One a year: the lower half of a model submarine's tapering tail skin, from the last frame to the tail cone. It floods, so it carries only the flow at 2.5 m/s, handling and, under the frame, a share of the model's half tonne when that lies on chocks or in slings. The outside must be smooth and true.

Stations are aft of the frame's middle. Outside radius: 280 at 25, 276 at 135, 265 at 245, 234 at 425, 211 at 535, 182 at 665, 148 at 820. The upper half meets it at the axis; the next panel ends at −1.5.

It rests on the frame (aluminium, 50 long, with a plastic pad 80 wide at the bottom) and on the cone's rim, stations 795 to 820. Both lie about 5.6 under the outside. M5 threads: in the frame at station 17, 14° and 65° below the beam on each side; in the cone at 807, 10° below the beam on each side and at the bottom.

Water is at 5 to 25 °C. The space must fill and drain quickly.

The outside is the face that counts, so ABS sheet is drawn into a hollow tool and takes its surface from it. The half shell narrows steadily aft and opens upward, so it lifts straight out.

The wall is 7 mm. The inside of a drawn sheet isn't true, so it is routed to 5.5 where it lies on frame and cone.

Against aluminium, ABS moves about 1 mm a metre in 15 K: 0.8 between the two rows of screws. Fixed at both, the screws would have to hold that back and strain their holes. So it is held at the cone by three countersunk M5 screws, and slides at the frame: four 10 mm holes round 6 mm shoulders, 2 mm either way. A spot face 3 deep leaves 2.5 of skin under a 3 mm shoulder, so the heads never clamp.

The fore edge stands at 1.5, which leaves a 3 mm seam. Four 24 mm holes near the bottom flood and drain it.

The model, in CadQuery:

```python
"""Lower fairing. Stations in the code count from the hull's nose, where the frame's middle is at 3315; the finished part has its origin there, on the hull's axis, with x aft and z up."""

import math
import cadquery as cq

HULL_R = 280  # the hull under water is round
BOW_L = 1040
BOW_FULLNESS = 0.46
TAIL_OFFSETS = [(3340, 280), (3450, 276), (3560, 265), (3740, 234), (3850, 211), (3980, 182), (4135, 148), (4200, 133)]
CONE_OFFSETS = [(4135, 148), (4300, 105), (4470, 44)]
DECK_Z, SHOULDER_R, FLANK = 320, 95, 30
DECK_HALF = (HULL_R - SHOULDER_R - (DECK_Z - SHOULDER_R) * math.sin(math.radians(FLANK))) / math.cos(math.radians(FLANK))
CASING_RISE = (40, 850)
CASING_END = [(3340, DECK_Z, DECK_HALF), (3440, 316, 80), (3560, 294, 64), (3650, 268, 44), (3740, 238, 18), (3860, 190, 0)]  # station, height, half the flat
SKIN = 7
SEAM = 0.5
LAND = 5.5
LAND_MARGIN = 4
LAND_RAMP = (15, 3)
END_SEAM = 3
SLIDE_HOLE_D = 10
SLIDE_SINK = (18, 3)
FLOOD_D = 24
FLOOD_ANGLE = -76
MID_X = 2190
FRAME_PITCH = 750
FRAME_T = 50
FRAME_ROW = 17
FRAME_X = [MID_X + (k - 1.5) * FRAME_PITCH for k in range(4)]
FAIRING_ENDS = (FRAME_X[-1] + END_SEAM / 2, CONE_OFFSETS[0][0] - SEAM)
LOWER_ANGLES = (-14, -65)
CONE_X = 4110
CONE_SCREW_X = 4122
CONE_ANGLES = (10, 90, 170)
CLEAR = {3: 3.4, 4: 4.5, 5: 5.5, 6: 6.6, 8: 9}


def sin(angle):
    return math.sin(math.radians(angle))


def cos(angle):
    return math.cos(math.radians(angle))


def polar(r, angle):
    return r * cos(angle), r * sin(angle)


def fair(rows, x, column=1):
    """A fair curve through a table of offsets, level at its first station."""
    if x <= rows[0][0]:
        return rows[0][column]
    rates = [(b[column] - a[column]) / (b[0] - a[0]) for a, b in zip(rows, rows[1:])]
    slopes = [0, *((p + q) / 2 for p, q in zip(rates, rates[1:])), rates[-1]]
    k = sum(x > row[0] for row in rows[1:-1])
    step = rows[k + 1][0] - rows[k][0]
    t = (x - rows[k][0]) / step
    return rows[k][column] + step * t * (rates[k] * t * (3 - 2 * t) + (1 - t) * (slopes[k] * (1 - t) - slopes[k + 1] * t))


def hull_radius(x):
    return HULL_R * (1 - (1 - x / BOW_L) ** 2) ** BOW_FULLNESS if x < BOW_L else fair(TAIL_OFFSETS, x)


def casing_radius(angle, top, half):
    """From the axis to the casing's flank, shoulder or deck, at an angle above the beam."""
    high = top - SHOULDER_R
    if half * sin(angle) >= top * cos(angle):
        return top / sin(angle)
    if (half + SHOULDER_R * cos(FLANK)) * sin(angle) <= (high + SHOULDER_R * sin(FLANK)) * cos(angle):
        return (half * cos(FLANK) + high * sin(FLANK) + SHOULDER_R) / cos(max(angle - FLANK, 0))
    return half * cos(angle) + high * sin(angle) + math.sqrt(SHOULDER_R**2 - (half * sin(angle) - high * cos(angle)) ** 2)


def skin_point(x, angle):
    """The outside at a station and an angle from the starboard beam. The casing grows out of the bow and sinks into the tail with a fillet."""
    r, above = hull_radius(x), math.degrees(math.asin(sin(angle)))
    if above > 0 and x <= CASING_END[0][0]:
        t = min(max((x - CASING_RISE[0]) / (CASING_RISE[1] - CASING_RISE[0]), 0), 1)
        r += t * t * (3 - 2 * t) * (casing_radius(above, DECK_Z, DECK_HALF) - HULL_R)
    elif above > 0 and x < CASING_END[-1][0]:
        proud = casing_radius(above, fair(CASING_END, x), fair(CASING_END, x, 2)) - r
        blend = min((x - CASING_END[0][0]) ** 2 / 6000, 9)
        r += max(proud, 0) + max(blend - abs(proud), 0) ** 2 / (4 * blend)
    return cq.Vector(x, *polar(r, angle))


def skin_plane(x, angle):
    """Tangent to the skin, with z outward and x aft."""
    along = skin_point(x + 0.5, angle) - skin_point(x - 0.5, angle)
    around = skin_point(x, angle + 0.1) - skin_point(x, angle - 0.1)
    return cq.Plane(origin=skin_point(x, angle), xDir=along, normal=around.cross(along))


def skin_line(x, depth, past=1, count=16):
    """Points round the lower half at a station, so deep under the skin, and some degrees past the beam."""
    points = []
    for k in range(count + 1):
        at = x
        for _ in range(4 if depth else 1):
            plane = skin_plane(at, past - (180 + 2 * past) * k / count)
            at = x + depth * plane.zDir.x
        spot = plane.origin - plane.zDir * depth
        points.append((spot.y, spot.z))
    return points


def stations(start, end, count=32):
    """Sections of a shell, closer together toward its ends."""
    return [start + (end - start) * (1 - cos(180 * k / count)) / 2 for k in range(count + 1)]


def cone_land(x):
    """The radius of the fairings' land on the tail cone."""
    plane = skin_plane(CONE_SCREW_X, 90)
    return plane.origin.z - (LAND + (x - CONE_SCREW_X) * plane.zDir.x) / plane.zDir.z


def on_skin(rows, angles):
    """Places on the skin, in the part's own frame."""
    origin = cq.Location(cq.Vector(-FRAME_X[-1], 0, 0))
    return [origin * cq.Location(skin_plane(x, angle)) for x in rows for angle in angles]


def both(angles):
    return [*angles, *(180 - angle for angle in angles)]


CONE_SCREWS = on_skin([CONE_SCREW_X], [-angle for angle in CONE_ANGLES])
FAIRING_SLIDES = on_skin([FRAME_X[-1] + FRAME_ROW], both(LOWER_ANGLES))


def cut_at(body, places, tool):
    return body.cut(cq.Compound.makeCompound([tool.moved(place) for place in places]))


def drilled(body, places, d, depth):
    return cut_at(body, places, cq.Solid.makeCylinder(d / 2, depth + 1, cq.Vector(0, 0, -depth)))


def skin_screws(body, places, d):
    """Countersunk holes for ISO 10642 in a curved skin."""
    body = drilled(body, places, CLEAR[d], 2 * SKIN)
    low, high = -0.8 * d, 1
    sink = cq.Solid.makeCone(1.12 * d + low, 1.12 * d + high, high - low, cq.Vector(0, 0, low))
    return cut_at(body, places, sink.transformGeometry(cq.Matrix()))


def sliding_holes(body, places):
    """Wide holes and spot faces for shoulder screws."""
    body = drilled(body, places, SLIDE_HOLE_D, 2 * SKIN)
    return drilled(body, places, *SLIDE_SINK)


def land_steps(width, wall):
    """Across a land and its two ramps: the distance from its middle, and the depth under the outside."""
    half, (run, rise) = width / 2 + LAND_MARGIN, LAND_RAMP
    return [(-half - run, wall + rise), (-half, wall), (half, wall), (half + run, wall + rise)]


def frame_steps():
    """Across the land on the frame: the distance from its middle, and the radius."""
    return [(along, HULL_R - depth) for along, depth in land_steps(FRAME_T, LAND)]


def cone_steps():
    """Across the land on the tail cone: the distance from its screws, and the radius."""
    return [(along, cone_land(CONE_SCREW_X + along) + LAND - depth) for along, depth in land_steps(CONE_OFFSETS[0][0] - CONE_X, LAND)]


def round_land(x, steps):
    return (
        cq.Workplane("XZ", origin=(x, 0, 0))
        .polyline([(steps[0][0], 0), *steps, (steps[-1][0], 0)])
        .close()
        .revolve(360, (0, 0, 0), (1, 0, 0))
    )


def shell_sections(ends, origin):
    sections = []
    for x in stations(*ends):
        outer, inner = skin_line(x, 0), skin_line(x, SKIN)
        parameters = list(range(len(outer)))
        section = (
            cq.Workplane("YZ", origin=(x - origin, 0, 0))
            .spline(outer, parameters=parameters)
            .lineTo(*inner[-1])
            .spline(inner[::-1], parameters=parameters)
            .close()
        )
        sections.append(section.val())
    return sections


fairing = cq.Workplane(obj=cq.Solid.makeLoft(shell_sections(FAIRING_ENDS, FRAME_X[-1])))
fairing = fairing.cut(cq.Workplane("XY", origin=(0, 0, -SEAM / 2)).rect(2000, 2000).extrude(HULL_R))
fairing = fairing.cut(round_land(0, frame_steps()))
fairing = fairing.cut(round_land(CONE_SCREW_X - FRAME_X[-1], cone_steps()))
fairing = skin_screws(fairing, CONE_SCREWS, 5)
fairing = sliding_holes(fairing, FAIRING_SLIDES)
fairing = drilled(fairing, on_skin((3400, 3650), both([FLOOD_ANGLE])), FLOOD_D, 2 * SKIN)

result = fairing
```
